A finger strap of 1 mm webbing, 11 mm wide, hangs over a small block and down two opposite sides of it, and this piece must keep it flat against those sides while the block is raised to tighten the strap. Strap and piece are both glued to the block. The block is 12 × 12 mm in plan and 3 mm high, with its upper edges rounded by 1.5 mm on the strap's sides; the underside must stay level with the block's, since a slider lies directly below at the lowest setting. The strap pulls with about 14 N at servo stall, the next finger's cuff is 22 mm away, and 80 pieces are needed a year.

Webbing that bulges away from the block would lose the strap's line, so I close a frame round block and strap together. Across the strap, the block and two layers measure 14 mm; the opening is 13.8, which nips each layer by 0.1 mm. The other way the block measures 12 mm and the opening 12.4. Block and frame are both printed in powder, each can be 0.2 mm out, and an opening of the block's own size could then be up to 0.4 mm too tight to go on. The glue fills the gap.

The frame is 2.3 mm high. It starts level with the block's underside and ends 0.7 mm below its top, so it bears on the flat of the sides and leaves about the upper half of the rounded edge to the strap.

The walls beside the strap are 2.4 mm, since they take its sideways push, and the other two 1.3. That makes 18.6 × 15 mm outside, 3.4 mm less than the finger pitch. Corners have a 2 mm radius and the top edge a chamfer, because fingers touch it. At 80 a year it is printed in PA12 powder, along with other small pieces.

The model, in CadQuery:

```python
"""Strap collar. The frame that holds the strap against the block's sides.
z counts up from the height of the knuckle, so the block's underside lies at 28.5; y runs along the finger."""

import cadquery as cq

EDGE = 0.4
SLIDER_L = 12
BLOCK_Z = (28.5, 31.5)
BLOCK_W = 12
WEBBING = 1

COLLAR_Z = (BLOCK_Z[0], BLOCK_Z[0] + 2.3)
STRAP_X = (BLOCK_W + WEBBING) / 2
COLLAR_PLAY = 0.2                               # at each end of the block, for two printed pieces; glue fills it

result = (
    cq.Workplane("XY", origin=(0, 0, COLLAR_Z[0]))
    .rect(2 * 9.3, 2 * 7.5)
    .extrude(COLLAR_Z[1] - COLLAR_Z[0])
    .edges("|Z").fillet(2)
    .faces(">Z").edges().chamfer(EDGE)
    .faces(">Z").workplane(origin=(0, 0, 0))
    .rect(2 * (STRAP_X + WEBBING / 2 - 0.1), SLIDER_L + 2 * COLLAR_PLAY)
    .cutThruAll()
)
```
